- Joins the left hip unit of a walking aid to two belt clips. Datum: the hip axis, where it meets the unit's flat mounting face.
- Hip unit: M4 screws at (0, 0), (-18, ±14) and (20, ±18) mm. The first figure runs along the unit's neck, which rises 32 degrees toward the back. Heads face the body and must lie flush.
- Four more screws, with 5.6 mm heads, close the unit at (32, ±25) and (43, ±19). They are driven from the body side with the unit in place.
- Clips: seats 95.4 mm ahead of and behind the axis, 42.7 mm inboard of the mounting face, each turned 40 degrees to follow the waist. Each has M4 inserts 61.5 and 75.5 mm above the axis, screwed from outside.
- Cushion: a foam disc, 74 mm across and 5 mm thick, glued to the body side and centred on the hip axis.
- Load: 3.6 N m about the hip axis.
- Rain and sweat; low mass matters. 2,000 a year.

Over the 191 mm between the clip seats, 3.6 N m is only 19 N at each, so strength doesn't set the thickness. The flush screws do: a countersunk M4 head goes 2.2 mm deep and would cut through 2 mm plate. At 3 mm, about 0.8 mm is left under it.

The bracket is laser-cut from 5052-H32, which rolls without cracking, and anodised against sweat. The middle stays flat for the hip unit. Both arms are rolled through 40 degrees at a 45 mm inside radius, and land square on the clips. Each arm ends 31.5 mm high, round two screws 14 mm apart.

Four 4.5 mm holes let a driver reach the unit's closing screws, whose heads are too wide to fall out through them. The lower two lie on the rear bend, so they are drilled after rolling, square to the flat middle. Cut in the flat sheet, they would tilt with it by 11 and 19 degrees and leave only 3.9 and 3.3 mm for the driver. Three 20 mm windows and one of 14 mm take out mass between the screws.

The model, in CadQuery:

```python
"""Left bracket."""

from math import cos, radians, sin, tan
import cadquery as cq

BELT_TILT = 10  # the belt sits lower in front
POD_TILT = 42  # the neck points up and back
BELT_HALF = 148
BELT_SIDE_R = 125
CLIP_ANGLE = 40  # how far the belt has turned at each clip
CLIP_FLAT = 30  # straight length under a clip
CLIP_SCREWS = (75.5, 61.5)
CLIP_SEAT = 5.5
BRACKET_T, BRACKET_BEND_R = 3, 45
BRACKET_OUTLINE = [(30, 43, 70), (90, 84, 40), (119, 84, 11), (119, 52.5, 11), (95, 52.5, 22), (68, 24, 60), (27, -46, 16)]
DRIVER_HOLE = 4.5  # behind each cover screw
BRACKET_WINDOWS = [((0, 22), 20), ((0, -22), 20), ((22, 0), 20), ((-24, 0), 14)]  # they lighten it between pod and cushion
CUSHION_T = 5
COVER_SCREWS = [(32, 25), (32, -25), (43, 19), (43, -19)]
LOW_FEET, HIGH_FEET = [(-18, 14), (-18, -14)], [(20, 18), (20, -18)]
CLEAR = {3: 3.4, 4: 4.5}
SUNK_HEAD_D = 8.96


def polar(r, angle, about=(0, 0)):
    return (about[0] + r * cos(radians(angle)), about[1] + r * sin(radians(angle)))


SIDE_ARC = (0, BELT_HALF - BELT_SIDE_R)
CLIP_AT = polar(CLIP_FLAT / 2, -CLIP_ANGLE, polar(BELT_SIDE_R, 90 - CLIP_ANGLE, SIDE_ARC))
POD_Y = BELT_HALF + CUSHION_T + BRACKET_T
CLIP_FACE = polar(CLIP_SEAT, 90 - CLIP_ANGLE, CLIP_AT)
BRACKET_ARM = (POD_Y - BRACKET_T - CLIP_FACE[1]) / sin(radians(CLIP_ANGLE))
BRACKET_FLAT = CLIP_FACE[0] - BRACKET_ARM * cos(radians(CLIP_ANGLE)) - BRACKET_BEND_R * tan(radians(CLIP_ANGLE / 2))
BRACKET_BEND_L = radians(CLIP_ANGLE) * (BRACKET_BEND_R + BRACKET_T / 2)
FEET = LOW_FEET + HIGH_FEET
POD_SCREWS = [*FEET, (0, 0)]


def bracket_blank():
    """The Y plate laid flat."""
    corners = BRACKET_OUTLINE + [(-x, z, r) for x, z, r in reversed(BRACKET_OUTLINE)]
    blank = cq.Workplane("XZ").polyline([c[:2] for c in corners]).close().extrude(-BRACKET_T)
    for x, z, r in corners:
        blank = blank.edges(cq.selectors.NearestToPointSelector((x, BRACKET_T / 2, z))).fillet(r)
    return blank


def behind_pod(places):
    """Where places of the left pod lie on its bracket, as (x, z)."""
    return [polar(v, POD_TILT - BELT_TILT + 90, polar(u, POD_TILT - BELT_TILT)) for u, v in places]


def bracket_holes():
    """The left bracket's countersunk holes, each as a plane on its mouth: five for the pod inside, two for each clip outside."""
    up = cq.Vector(0, 0, 1)
    pod = [cq.Plane(cq.Vector(x, BRACKET_T, z), up, cq.Vector(0, 1, 0)) for x, z in behind_pod(POD_SCREWS)]
    (x, y), (nx, ny) = polar(BRACKET_T, 90 - CLIP_ANGLE, CLIP_FACE), polar(1, 90 - CLIP_ANGLE)
    return pod + [
        cq.Plane(cq.Vector(way * x, POD_Y - y, z), up, cq.Vector(way * nx, -ny, 0))
        for way in (-1, 1)
        for z in CLIP_SCREWS
    ]


def driver_holes():
    """A driver reaches the cover's screws through these; their heads are too wide to drop out."""
    return [(x, z, DRIVER_HOLE) for x, z in behind_pod(COVER_SCREWS)]


def bracket_windows():
    """Each as (x, z, diameter)."""
    return [(*behind_pod([at])[0], d) for at, d in BRACKET_WINDOWS]


def make_left_bracket():
    """The outer face of the flat middle lies on y = 0, and both arms are rolled in toward the belt."""
    blank = bracket_blank()
    roll_y = BRACKET_T + BRACKET_BEND_R
    roll = (cq.Vector(BRACKET_FLAT, roll_y, 0), cq.Vector(BRACKET_FLAT, roll_y, 1))

    def flat(start, end):
        return blank.intersect(cq.Workplane("XY").box(end - start, 4 * BRACKET_T, 400).translate(((start + end) / 2, 0, 0)))

    def across(share):
        s = BRACKET_FLAT + share * BRACKET_BEND_L
        line = cq.Edge.makeLine(cq.Vector(s, BRACKET_T / 2, -200), cq.Vector(s, BRACKET_T / 2, 200))
        span = line.intersect(blank.val()).Edges()[0]
        section = cq.Workplane("YZ", origin=(BRACKET_FLAT, BRACKET_T / 2, span.Center().z)).rect(3 * BRACKET_T, span.Length())
        return section.val().rotate(*roll, share * CLIP_ANGLE)

    middle = flat(-BRACKET_FLAT, BRACKET_FLAT)
    arm = flat(BRACKET_FLAT + BRACKET_BEND_L, 200).translate((-BRACKET_BEND_L, 0, 0)).rotate(*roll, CLIP_ANGLE)
    edges = cq.Solid.makeLoft([across(k / 8) for k in range(9)])
    bend = (
        cq.Workplane("YZ", origin=(BRACKET_FLAT, 0, 0))
        .moveTo(BRACKET_T / 2, 0)
        .rect(BRACKET_T, 400)
        .revolve(CLIP_ANGLE, (roll_y, 0, 0), (roll_y, 1, 0))
        .intersect(cq.Workplane(obj=edges))
    )
    side = bend.union(arm)
    bracket = middle.union(side).union(side.mirror("YZ"))

    for mouth in bracket_holes():
        bracket = bracket.copyWorkplane(cq.Workplane(mouth)).cskHole(CLEAR[4], SUNK_HEAD_D, 90, depth=BRACKET_T + 1)
    for x, z, d in driver_holes() + bracket_windows():
        bracket = bracket.copyWorkplane(cq.Workplane("XZ")).pushPoints([(x, z)]).circle(d / 2).cutThruAll()
    return bracket


result = make_left_bracket()
```
